- Job: closes the open right side of a floor-standing power supply's steel case; comes off for workshop repair.
- Datum: middle of the case's lower front edge; x right, y back, z up.
- Case: floor and top walls 1.2 mm thick, inner faces at z 1.2 and 438.8, edges at x 42.8, running from y 20 to 595.
- Fixing points: flush M3 x 5 screws through both walls at x 32, y 99, 255, 411 and 567.
- Outer face no further out than x 44. Inner pieces reach x 42.5.
- Keep clear, on floor and top: nuts up to y 84; rear panel flanges from y 579.
- Keep clear, on the floor: a rib up to x 22.5; the foot of a wall, up to x 24, at y 519 to 535; a battery drawer whose underside is at z 5.7.
- Load: two stand feet press on it with about 50 N each, up to z 85, when the tower is pushed.
- Earth: 230 V wires run behind the cover. The case is earthed, and the cover must be earthed through it.
- Indoors, visible. 2,000 a year.

The cover is one sheet of 1.2 mm steel with two bends, powder coated. With its outer face at x 44, the inner face lies at 42.8 and just clears the inner pieces.

The screws come through floor and top, so the cover needs a flange inside each. The flanges are 19 mm deep, from x 44 to 25, which stops short of the rib and, by 1 mm, of the wall's foot. They stand 0.2 mm off the walls so that the cover slides in. Eight pressed-in M3 nuts take the screws; the lower four rise only to z 4.1, and the tips of their screws to z 5.0, 0.7 mm below the drawer. The screws are also the cover's only path to earth, and powder in the threads or under the heads would block it. So the nuts are pressed into the bare sheet, and their threads are plugged before the cover is coated. The case's designer is asked to mask the eight countersinks as well, 5.4 mm across; the screw heads then hide the bare steel.

Lengthwise the flanges run from y 90 to 577, between the nuts at the front and the rear panel's flanges. Beyond them the sheet goes on flat to y 20 and 595, with 2 mm reliefs where the bends end. Under a foot the sheet may give a little and spring back.

There are only an outline and plain holes to cut, so the blank comes off the laser.

CAD program (OpenSCAD, mm):

```openscad
// Cover.

$fn = 96;

WIDTH = 88;
HEIGHT = 440;
DEPTH = 595;
T = 1.2;  // sheet of the case; every inside bend radius is one thickness
SIDE = WIDTH / 2;
INNER = SIDE - T;
CASE_FRONT = 20;
COVER_FLANGE_X = 25;
COVER_FLANGE_Y = [90, 577];
CLINCH_HOLE = 4.2;  // M3
FIT = 0.2;  // play between each flange and the floor or top of the case
END = T + FIT;
SEAM = 0.3;
RELIEF = 2;

COVER_SCREWS = [for (y = [99, 255, 411, 567]) [32, y]];

eps = 0.01;

// A box between two values on each axis.
module slab(x, y, z) {
    translate([x[0], y[0], z[0]])
        cube([x[1] - x[0], y[1] - y[0], z[1] - z[0]]);
}

// A rectangle between two values on each axis, its two corners at the far x rounded.
module bend(x, z, r) {
    hull() {
        translate([x[0], z[0]])
            square([x[1] - r - x[0], z[1] - z[0]]);
        for (c = [z[0] + r, z[1] - r])
            translate([x[1] - r, c])
                circle(r);
    }
}

module flanges() {
    y0 = COVER_FLANGE_Y[0];
    y1 = COVER_FLANGE_Y[1];
    translate([0, y1, 0])
        rotate([90, 0, 0])
            linear_extrude(y1 - y0)
                difference() {
                    bend([COVER_FLANGE_X, SIDE], [END, HEIGHT - END], 2 * T);
                    bend([COVER_FLANGE_X - eps, INNER], [END + T, HEIGHT - END - T], T);
                }
}

module cover() {
    y0 = COVER_FLANGE_Y[0];
    y1 = COVER_FLANGE_Y[1];
    difference() {
        union() {
            flanges();
            slab([INNER, SIDE], [CASE_FRONT, DEPTH], [4 * T, HEIGHT - 4 * T]);
            for (y = [[CASE_FRONT, y0 - RELIEF], [y1 + RELIEF, DEPTH]])
                slab([INNER, SIDE], y, [T + SEAM, HEIGHT - T - SEAM]);
        }

        // Clinch nuts in both flanges, pressed in before coating; their threads stay free of powder, as the screws earth the cover
        for (p = COVER_SCREWS)
            translate(p)
                cylinder(h = HEIGHT, d = CLINCH_HOLE);
    }
}

cover();
```
